- Charging contact on the back of a robot. A spring finger in the dock presses on it as the robot backs in, often somewhat out of line.
- It carries 5 A at 43.2 V. Blocking diodes in the robot keep the battery's voltage off it, so it is not live away from the dock.
- Seat: a round-ended pocket in a plastic block, 94.2 x 19.2 mm and 7 mm deep. Its mouth is flush with the body's rear face.
- The contact must stand at least 5 mm proud of that face.
- Datum: the pocket's centre. Its 5 mm floor has 4.5 mm holes 28 mm left and right, and a 9 mm hole in the middle for the current's terminal.
- A second contact lies 25 mm above or below, centre to centre.
- Thousands of dockings, indoors, with bare surfaces in reach of the public.
- 240 a year.

The finger slides on and off at every docking, so the face must conduct, wear slowly and have no edge to catch. C360 brass machines quickly, and nickel plating keeps it bright and hard.

The bar is 94 x 19 mm with round ends, 0.1 mm clear of its pocket all round, and leaves 6 mm of air to its neighbour. It is 14 mm high, so 7 mm stands out. A 6 mm radius round the front edge lets a finger that arrives out of line ride up onto the face, and still leaves a flat 7 mm wide.

Three M4 threads enter from the back. The outer two hold the bar. The middle one takes the terminal, so the current passes through metal only. They are 8.5 mm deep with pilots to 11 mm, which leaves 3 mm under the front face.

The part in CadQuery (millimetres):

```python
"""Dock contact, drawn lying on its back: the origin is the centre of the pocket's floor, +z points out of the robot's rear and +y up."""

import cadquery as cq

CONTACT_L = 94
CONTACT_W = 19
CONTACT_T = 14
CONTACT_R = 6
CONTACT_SCREW, CONTACT_THREAD = 28, 8.5


contact = (
    cq.Workplane("XY")
    .slot2D(CONTACT_L, CONTACT_W)
    .extrude(CONTACT_T)
    .faces(">Z")
    .edges()
    .fillet(CONTACT_R)
)
contact = (
    contact.copyWorkplane(cq.Workplane("XY"))
    .rarray(CONTACT_SCREW, 1, 3, 1)  # the middle one takes the terminal post
    .circle(2)
    .cutBlind(CONTACT_THREAD)
    .copyWorkplane(cq.Workplane("XY"))
    .rarray(CONTACT_SCREW, 1, 3, 1)
    .circle(3.3 / 2)
    .cutBlind(CONTACT_THREAD + 2.5)
)

result = contact
```
